Make the coloured label that frames the controls on an oven's painted steel front.

Centre lines are from the label's middle, right and up:
- temperature controller at 0, 61: panel hole 92.3 mm square, bezel 96 mm square;
- two signal lamps at -36, -15 and 36, -15: panel holes 16.3 mm, bezels 20 mm;
- mains switch at 0, -72: panel hole 22.2 mm wide and 30.4 mm high, bezel 25 x 33 mm.

The bezels press on the label from the front and are clamped or snapped from behind, so it must be thin and must not creep. It is stuck on by hand before the instruments go in. No cut edge may show inside a bezel. To its right, the flat front ends 75 mm from the middle. It gets wiped with alcohol. 200 a year.

Alcohol wiping and steady bezel pressure suit polyester, so the label is cut from 0.5 mm self-adhesive PET sheet. A flat outline at this volume needs no mould.

Each opening is 0.75 mm larger all round than the panel hole behind it. A label stuck on slightly askew then still lets the instruments through. The bezels cover the edges: by 1.1 mm at the controller and lamps, and by at least 0.5 mm at the switch, which is the tightest place and the one to line up first.

The outline is 125 x 256 mm. It frames the controller with about 14 mm each side and ends about 13 mm short of the front's bend. The corners are rounded to 1 mm, since sharp ones lift first.

The part in CadQuery (millimetres):

```python
"""Fascia."""

import cadquery as cq

FASCIA_W = 125
FASCIA_H = 256
FASCIA_T = 0.5
CONTROLLER_Z, LAMP_X, LAMP_Z, SWITCH_Z = 61, 36, -15, -72


instruments = (
    cq.Workplane("XY")
    .moveTo(0, CONTROLLER_Z)
    .rect(92.3, 92.3)  # IEC 61554: 92 +0.8
    .moveTo(0, SWITCH_Z)
    .rect(22.2, 30.4)
    .offset2D(0.75)
    .extrude(FASCIA_T)
)
lamps = (
    cq.Workplane("XY")
    .pushPoints([(-LAMP_X, LAMP_Z), (LAMP_X, LAMP_Z)])
    .circle(16.3 / 2 + 0.75)
    .extrude(FASCIA_T)
)
fascia = (
    cq.Workplane("XY")
    .rect(FASCIA_W, FASCIA_H)
    .extrude(FASCIA_T)
    .edges("|Z")
    .fillet(1)
    .cut(instruments)
    .cut(lamps)
)

result = fascia
```
